- A red eye for the face of a black toy spider. Four look alike; two of them have a 3 mm red lamp behind them and must glow.
- It sits on a flat oval seat, about 10 mm across at its narrowest, sunk into the plastic face.
- In the middle of the seat is a square hole, 5.5 mm across, through about 1.2 mm of wall. None of the hole may show.
- Behind the seat, keep within 3 mm, because the lamp follows.
- It is fitted by hand from outside and carries no load beyond handling.
- Indoor use; 400,000 a year.

The eye has to glow, hide a square hole and go in by hand. Translucent red polystyrene, moulded in a polished cavity, gives a clear glossy dome.

The dome rises 2.8 mm in an arc of about 5.9 mm radius and ends in an edge 0.6 mm high, so there is no feather edge. At 9.2 mm across it fits on the seat and covers the corners of the hole by 0.7 mm.

A round stem of 5.2 mm centres the eye with 0.15 mm a side, and the hole's corners hold the glue. The stem is 1.8 mm long, so it passes right through the wall and stays clear of the lamp.

A 3.1 mm hollow runs up the stem and ends in a cone. It leaves 1.8 mm of plastic in the middle, which lets light through and avoids a thick lump that would sink as it cools. All of it draws straight along the axis.

The part in FreeCAD (millimetres):

```python
"""Eye."""

import math

import FreeCAD as App
import Part
from FreeCAD import Vector

WALL = 1.8
LEAD_IN = 0.3
EYE_D, EYE_RISE, EYE_EDGE = 9.2, 2.8, 0.6
EYE_STEM_D = 5.2
EYE_STEM_L = 1.8
EYE_BORE_D = 3.1

stem, hollow = EYE_STEM_D / 2, EYE_BORE_D / 2

# The dome is a spherical cap centred on the Z axis
drop = EYE_RISE - EYE_EDGE
radius = ((EYE_D / 2) ** 2 + drop ** 2) / (2 * drop)
half = math.asin(EYE_D / 2 / radius) / 2
dome = Part.Arc(
    Vector(0, 0, EYE_RISE),
    Vector(radius * math.sin(half), 0, EYE_RISE - radius + radius * math.cos(half)),
    Vector(EYE_D / 2, 0, EYE_EDGE),
).toShape()

outline = Part.makePolygon([
    Vector(EYE_D / 2, 0, EYE_EDGE),
    Vector(EYE_D / 2, 0, 0),
    Vector(stem, 0, 0),
    Vector(stem, 0, LEAD_IN - EYE_STEM_L),
    Vector(stem - LEAD_IN / 2, 0, -EYE_STEM_L),
    Vector(hollow, 0, -EYE_STEM_L),
    Vector(hollow - 0.05, 0, 0),
    Vector(0, 0, EYE_RISE - WALL),
    Vector(0, 0, EYE_RISE),
])

profile = Part.Face(Part.Wire([dome] + outline.Edges))
result = profile.revolve(Vector(0, 0, 0), Vector(0, 0, 1), 360)
Part.show(result)
```
